- A mower's bumper slides on two pins, 398 mm apart. This part guides the left one.
- Origin: on the pin's axis, at the face where the pin's head stops; forward and up positive.
- Pin: 5.98 mm thick, 50 mm from head to bumper.
- A spring, 9.4 mm outside and 13 mm long when fitted, fills the rest of the pin in front of the guide.
- Travel 6 mm. One end of the bumper may go in alone.
- Deck: two screw bosses face down, 5.5 above the axis, 10 mm outboard, 6 and 19 mm forward. They take 4.2 mm screws.
- An 8 mm steel rod crosses 9.7 above the axis, 31 mm forward. It may press down with 160 N and needs support.
- Wet grass and grit. 10,000 a year.

Everything that this guide needs runs straight along the pin, so it is a sawn length of extrusion, bore included. Only two holes are drilled. It is 6063-T6, powder coated.

The length is what the pin leaves beside the spring: 50 - 13 = 37 mm.

When one end of the bumper goes in alone, the pins tilt by 6 / 398, or 0.86 degrees. A 6.6 mm bore leaves 0.62 mm of play, which over 37 mm allows 0.96 degrees. A close-fitting bore would jam. So would a coated one: 0.06 mm of powder on its wall leaves 0.5 mm of play, or 0.77 degrees. The bore is therefore plugged while the guide is coated, and must measure at least 6.55 mm as extruded.

The body is 11 mm square. Its top lies 5.5 mm above the axis, 0.2 mm under the rod, so the rod rests on it as soon as it bends. A flange 4 mm thick reaches 15 mm outboard for the two screws. If the rod's 160 N hangs on them, 10 mm to the side, the flange sees 1.6 N m and about 21 MPa on average between its holes.

CAD program (build123d, mm):

```python
"""Left bumper guide.

The origin lies on the pin's axis at the middle of the guide's length, 18.5 mm forward of the face where the pin's head stops.
x points inboard, y forward, z up.
"""

from math import acos, sin, tan
from build123d import *

GUIDE_X = 199
GUIDE_Y = (113, 150)
GUIDE_HOLES = [(209, 119), (209, 132)]


def outline(corners):
    """A face through corners (u, v) or (u, v, radius)."""
    if sum(a[0] * b[1] - b[0] * a[1] for a, b in zip(corners, [*corners[1:], corners[0]])) < 0:
        corners = corners[::-1]
    points, runs = [Vector(*c[:2]) for c in corners], []
    for k, corner in enumerate(corners):
        here, radius = points[k], corner[2] if len(corner) > 2 else 0
        back, on = (points[k - 1] - here).normalized(), (points[(k + 1) % len(points)] - here).normalized()
        if radius > 0:
            half = acos(back.dot(on)) / 2
            reach, bulge = radius / tan(half), radius / sin(half) - radius
            runs.append((here + back * reach, here + (back + on).normalized() * bulge, here + on * reach))
        else:
            runs.append((here,))
    with BuildSketch() as sketch:
        with BuildLine():
            for run, following in zip(runs, runs[1:] + runs[:1]):
                if len(run) == 3:
                    ThreePointArc(*run)
                Line(run[-1], following[0])
        make_face()
    return sketch.face()


def discs(diameter, centres=((0, 0),)):
    with BuildSketch() as sketch:
        Circle(diameter / 2)
    return [Pos(*centre[:2]) * sketch.face() for centre in centres]


def pad(faces, start, end, draft=0, on=Plane.XY, mode=Mode.ADD):
    """Extrudes faces from start to end along the normal of a plane; they narrow toward the end by the draft."""
    faces = [face if face.normal_at().Z > 0 else -face for face in (faces if isinstance(faces, list) else [faces])]
    with BuildPart() as feature:
        extrude(faces, amount=abs(end - start), taper=draft, clean=False)
        if end < start:
            mirror(about=Plane.XY, mode=Mode.REPLACE)
    return add(on.offset(start).location * feature.part, mode=mode)


def pocket(faces, start, end, draft=0, on=Plane.XY):
    return pad(faces, start, end, draft, on, Mode.SUBTRACT)


def drill(holes):
    """Holes (at, along, diameter, depth); a tapped one is drawn at its thread's diameter."""
    add([Solid.make_cylinder(diameter / 2, depth, Plane(at, z_dir=along)) for at, along, diameter, depth, *_ in holes], mode=Mode.SUBTRACT)


FRONT = Plane((0, 0, 0), x_dir=(1, 0, 0), z_dir=(0, -1, 0))  # u = x, v = z; its normal points to -y
GUIDE_LENGTH, GUIDE_FLANGE, GUIDE_BORE = GUIDE_Y[1] - GUIDE_Y[0], 4, 6.6  # loose enough for one end of the bumper to go in alone
GUIDE_SECTION = [(-5.5, -5.5, 4), (5.5, -5.5, 2), (5.5, 5.5 - GUIDE_FLANGE, 0.5), (15, 5.5 - GUIDE_FLANGE, 0.5), (15, 5.5, 0.5), (-5.5, 5.5, 0.5)]
GUIDE_DRILLING = [((x - GUIDE_X, y - GUIDE_Y[0] - GUIDE_LENGTH / 2, 5.5), (0, 0, -1), 4.5, GUIDE_FLANGE) for x, y in GUIDE_HOLES]


def make_right_guide():
    with BuildPart() as part:
        pad(outline(GUIDE_SECTION), -GUIDE_LENGTH / 2, GUIDE_LENGTH / 2, on=FRONT)
        pocket(discs(GUIDE_BORE), -GUIDE_LENGTH / 2, GUIDE_LENGTH / 2, on=FRONT)
        drill(GUIDE_DRILLING)
    return part.part


shape = make_right_guide()
about = Plane.YZ

with BuildPart() as part:
    add(shape)
    mirror(about=about, mode=Mode.REPLACE)

result = part.part
```
